- Joins the two wing spars of a drone across its fuselage and lets each wing slide out. Quantity: 50 a year.
- Datum: middle of the fuselage, x along the span.
- Spars: 12 mm tubes, one from each side, with inner ends at x = ±12. Each has a 3.4 mm cross hole at x = ±34.
- A flat frame lies behind, its face 7.5 mm from the spar axis. It has M3 nuts at x = ±34; the bolts run fore and aft.
- The fuselage skin supports the piece from x = 76 outward on each side, in a 15.4 mm bore. The wing roots begin at x = ±104.
- Load: 127 N upward on each wing, at x = 219.
- Damp air; wings are removed for repair.

Both spars need one straight guide, so I use a single 6061-T6 tube, sawn to 208 mm to end flush with the wing roots. Its 15 mm outside diameter touches the frame, 7.5 mm from the axis, and leaves 0.2 mm all round for a bond in the skin.

The bore is reamed to 12.2 mm from both ends, which gives a 12 mm spar a sliding fit and leaves a 1.4 mm wall. At the support the moment is 127 N x 143 mm = 18.2 N m. The sleeve alone, at 186 mm³, sees 98 MPa, well below the alloy's yield of about 240 MPa.

Two 3.4 mm cross holes take the M3 bolts that hold the spars. They run fore and aft, so they cut the wall at mid-height, where bending from lift is least. Anodising protects the tube from damp.

CAD program (FreeCAD, mm):

```python
"""Wing sleeve. Here x starts at one end of the tube, so the middle of the fuselage lies at x = 104."""

import FreeCAD as App
import Part
from FreeCAD import Vector

WING = [(104, 485, 644, 22, 5), (358, 648, 734, 6.5, -6), (377, 663, 724, 4, -7)]
SLEEVE_D = 15
SLEEVE_BORE = 12.2
WING_BOLT_X = 34
CLEAR = {2.5: 2.9, 3: 3.4, 4: 4.5}
SIDES = (1, -1)


def rod(d, point, way, length):
    return Part.makeCylinder(d / 2, length, Vector(*point), Vector(*way))


SLEEVE_L = 2 * WING[0][0]
SLEEVE_HOLES = [(SLEEVE_L / 2 + s * WING_BOLT_X, CLEAR[3]) for s in SIDES]
d = SLEEVE_D
wall = (SLEEVE_D - SLEEVE_BORE) / 2
length = SLEEVE_L
holes = SLEEVE_HOLES

piece = rod(d, (0, 0, 0), (1, 0, 0), length)
piece = piece.cut(rod(d - 2 * wall, (0, 0, 0), (1, 0, 0), length))
piece = piece.cut([rod(size, (x, -d, 0), (0, 1, 0), 2 * d) for x, size in holes])

result = piece
Part.show(result)
```
